Small toothed pulleys in a robot arm need a guide at each end of their teeth, or the belt walks off. The guide is a separate part, because the pulleys are cut from toothed bar.

- Pulley: 20 teeth, Ø18.3 mm over the tips, Ø16.0 mm at the roots
- Turned seat beside the teeth: Ø15.55 mm, 1.3 mm long or more
- Belt's back runs at Ø20.9 mm
- On one pulley the next wheel begins 1.5 mm from the teeth
- Speed up to 4,320 rpm, reversing; only light side force from the belt
- Two pulleys per robot, both ends alike: 8,000 a year

The part is a flat ring, 1 mm thick, so it fits the 1.5 mm gap with 0.5 mm to spare. Its outside is 23 mm, which stands 1 mm above the belt's back all round.

The bore is 15.5 mm on a 15.55 mm seat. This press fit holds the ring without screws, for which there is no room. Since the seat is smaller than the tooth roots, the ring also bears against the ends of the teeth and sits square.

It is turned from 6061-T6 bar and anodised. Turning makes the bore and one face in the same clamping, and the press fit depends on that bore.

CAD program (CadQuery, mm):

```python
"""J4 pulley flange."""

import cadquery as cq

ROLL_TEETH = (20, 72)
RIM_T = 1
RIMS = {20: (15.5, 23), 36: (28, 38), 54: (46, 54), 72: (64, 71)}  # teeth: bore and outside of the flange

teeth = ROLL_TEETH[0]
bore, outside = RIMS[teeth]

result = cq.Workplane("XY").circle(outside / 2).circle(bore / 2).extrude(RIM_T)
```
